A cast robot shoulder has an opening for tools at its upper back, and this part closes it against cardboard dust. The datum is where the two joint axes cross, z up, y toward the arm. The casting is Ø206 outside up to z -45 and narrows above that, to Ø196 at z 35; seen from the side, its edge is an arc through (y, z) = (92, 122), (-14, -38) and (-108, -92). Inside, machined lands lie at a radius of 92 mm. Two 3 mm screws come through the casting at z -91, 52° to each side of the back. Near the top is a vertical Ø8 hole at y 74, from z 46 to 62. A light ring, Ø122 inside, Ø148 outside and 9 mm high, sits on the crown, which tilts back by 22°; its lead goes inside. The part lifts straight up and carries only its own weight and the light ring's. 50 a year are needed.

The shell has lips, tabs and a peg that reach inside the casting. A mould would need slides for them, which 50 a year don't justify, so it is printed in PA12 powder, then filled and painted.

The wall is 3 mm. Its edge stays 1.5 to 1.7 mm off the casting, which leaves room for a foam bead. Lips 2 mm thick reach across the seam onto the lands and keep the skins flush. Two tabs 16 mm wide go down inside the casting and take the thread-forming screws in Ø2.4 holes.

Both screws sit at the bottom, so the bead would push the crown away. A Ø7 peg under the lid drops into the Ø8 hole and bears on its rear side. It points down, as the cover moves, and its end is tapered to find the hole.

A domed lid fills the light ring, and a Ø3 hole passes the lead.

CAD program (CadQuery, mm):

```python
"""Shoulder cover."""

import math
import cadquery as cq

COVER_WALL = 3
COVER_GAP = 1.2
COVER_PILOT = 2.4
LIP_PLAY, TAB_PLAY = 0.4, 0.3  # on the lands
COVER_LIP = (2, 3, 6)
TAB_WIDTH = 18
TAB_FOOT = 5
PEG_AT, PEG_HOLE, PEG_BOSS = (74, 54), 8, (16, 10)  # for the shoulder cover's peg: y and z of the hole; its diameter; the boss's, and its reach past the hole's axis
PEG, PEG_POINT, PEG_WEB = 7, (1.5, 5), (4, 3)  # the peg's diameter; its lead-in, across and along; its web's thickness, and room over the boss

ROWS = ((-124, 103, 0, 0), (-105, 103, 0, 0), (-85, 103, 0, 0), (-45, 103, 0, 0), (-5, 102, 0, 2),
        (35, 98, -1, 7), (70, 91, -2, 13), (98, 82, -4, 19), (114, 74, -6, 22))  # (z, radius, shift along y, tilt): circles of the barrel, from its mouth to its crown
SEAM = ((92, 122), (-14, -38), (-108, -92))  # (y, z): three points of the arc at which the cover meets the casting
SCREWS = (52, -91)  # (angle from -y, z) of the cover's screw on each side
LIPS = (-52, 0)  # z from and to which a lip locates the cover on each side
TAB_ROOT = 29  # from a screw up to where its tab grows from the cover
LAND = 92  # radius of the lands for lips and tabs
LIGHT_RING = (61, 9)  # on the shoulder's crown: inner radius and height
LID_RISE = 6


def row_plane(row, rise=0):
    z, _, y, tilt = row
    normal = cq.Vector(0, -math.sin(math.radians(tilt)), math.cos(math.radians(tilt)))
    return cq.Plane(cq.Vector(0, y, z) + normal * rise, (1, 0, 0), normal)


def barrel(wall=0):
    """The barrel's skin, or what lies that far inside it."""
    circles = [(row_plane(row), row[1] - wall) for row in ROWS[:-1]]
    circles.append((row_plane(ROWS[-1], -wall), ROWS[-1][1] - wall / 2))
    wires = [
        cq.Workplane(cq.Plane(plane.origin, -plane.yDir, plane.zDir)).circle(radius).val()
        for plane, radius in circles
    ]
    return cq.Workplane(obj=cq.Solid.makeLoft(wires))


def cover_side(gap=0):
    """All that lies on the cover's side of the seam."""
    reach, far = 1.3 * ROWS[0][1], 4 * ROWS[0][1]
    start, middle, end = [(y - gap, z + gap) for y, z in SEAM]
    return (
        cq.Workplane("YZ")
        .moveTo(*start)
        .threePointArc(middle, end)
        .lineTo(-far, end[1])
        .lineTo(-far, far)
        .lineTo(start[0], far)
        .close()
        .extrude(reach, both=True)
    )


def cover_lips():
    """They grow from the cover's wall, and reach across the seam onto the casting's lands."""
    (thick, reach, root), (z0, z1), across = COVER_LIP, LIPS, 4 * ROWS[0][1]
    return (
        barrel(COVER_WALL - 1)
        .intersect(cover_side(COVER_GAP + 1))
        .union(cq.Workplane("XY").cylinder(across, LAND - LIP_PLAY))
        .intersect(cq.Workplane("XY", origin=(0, 0, z0)).box(across, across, z1 - z0, centered=(True, True, False)))
        .cut(cq.Workplane("XY").cylinder(across, LAND - LIP_PLAY - thick))
        .intersect(cover_side(-reach))
        .cut(cover_side(root))
    )


def cover_tab():
    """A tab that reaches inside the casting, with its screw's pilot hole along x."""
    z = SCREWS[1]
    skin = min(ROWS, key=lambda row: abs(row[0] - z))[1]
    inside, turn, low, high = LAND - TAB_PLAY, math.degrees(TAB_WIDTH / 2 / skin), z - TAB_FOOT, z + TAB_ROOT
    pilot = cq.Workplane("YZ", origin=(LAND - 9, 0, z)).circle(COVER_PILOT / 2).extrude(10)
    return (
        cq.Workplane("XZ")
        .polyline([
            (inside - 7, low), (inside - 1, low), (inside, low + 1), (inside, high),
            (skin - 1.8, high), (skin - 1.8, high + 9), (inside - 7, high + 5),
        ])
        .close()
        .revolve(2 * turn, (0, 0), (0, 1))
        .rotate((0, 0, 0), (0, 0, 1), -turn)
        .cut(pilot)
    )


def cover_peg():
    """The shoulder cover's screws lie far from its crown. This peg, on a web across the lid, bears on the side of its hole nearer the barrel's axis and holds that end against the seal."""
    (across, along), (thick, room), r = PEG_POINT, PEG_WEB, PEG / 2
    y, tip, foot = PEG_AT[0] - PEG_HOLE / 2 + r, PEG_AT[1] - PEG_BOSS[0] / 2, PEG_AT[1] + PEG_BOSS[0] / 2 + room
    crown, reach, rise, under = row_plane(ROWS[-1]), LIGHT_RING[0] - 1, LIGHT_RING[1] - 1, -2 * COVER_WALL
    lid = [
        crown.toWorldCoords((0, *point)).toTuple()[1:]
        for point in ((-reach, under), (-reach, rise), (0, rise + LID_RISE - 1), (reach, rise), (reach, under))
    ]
    low, high = lid[0], lid[3]
    peg = (
        cq.Workplane("XZ", origin=(0, y, 0))
        .polyline([(0, tip), (r - across, tip), (r, tip + along), (r, high[1]), (0, high[1])])
        .close()
        .revolve(360, (0, 0), (0, 1))
    )
    web = cq.Workplane("YZ").polyline([(y, foot), (y, high[1]), high, low]).close().extrude(thick / 2, both=True)
    rib = cq.Workplane("YZ").polyline(lid).close().extrude(thick / 2, both=True)
    return peg.union(web).intersect(barrel(COVER_WALL - 1)).union(rib)


cover = barrel().cut(barrel(COVER_WALL)).intersect(cover_side(COVER_GAP)).union(cover_lips())

# tabs that reach inside the casting
tab = cover_tab()
for side in (-1, 1):
    cover = cover.union(tab.rotate((0, 0, 0), (0, 0, 1), side * SCREWS[0] - 90))

# the lid inside the light ring, a hole for the ring's lead, and the peg
crown, (radius, height) = row_plane(ROWS[-1]), LIGHT_RING
upright = cq.Plane(crown.origin, crown.xDir, -crown.yDir)
dome = (radius**2 + LID_RISE**2) / (2 * LID_RISE)
half = math.asin(radius / dome) / 2
lid = (
    cq.Workplane(upright)
    .moveTo(0, height + LID_RISE)
    .threePointArc(
        (dome * math.sin(half), height + LID_RISE - dome * (1 - math.cos(half))),
        (radius, height),
    )
    .lineTo(radius, -1)
    .lineTo(0, -1)
    .close()
    .revolve(360, (0, 0), (0, 1))
)
hollow = (
    cq.Workplane(upright)
    .polyline([
        (0, -COVER_WALL - 1), (radius - COVER_WALL, -COVER_WALL - 1),
        (radius - COVER_WALL, height - 2.5), (0, height + 1),
    ])
    .close()
    .revolve(360, (0, 0), (0, 1))
)
lead_hole = (
    cq.Workplane(row_plane(ROWS[-1], 1))
    .center(0, -radius - 3)
    .circle(3 / 2)
    .extrude(-(COVER_WALL + 3))
)
result = cover.union(lid).cut(hollow).cut(lead_hole).union(cover_peg())
```
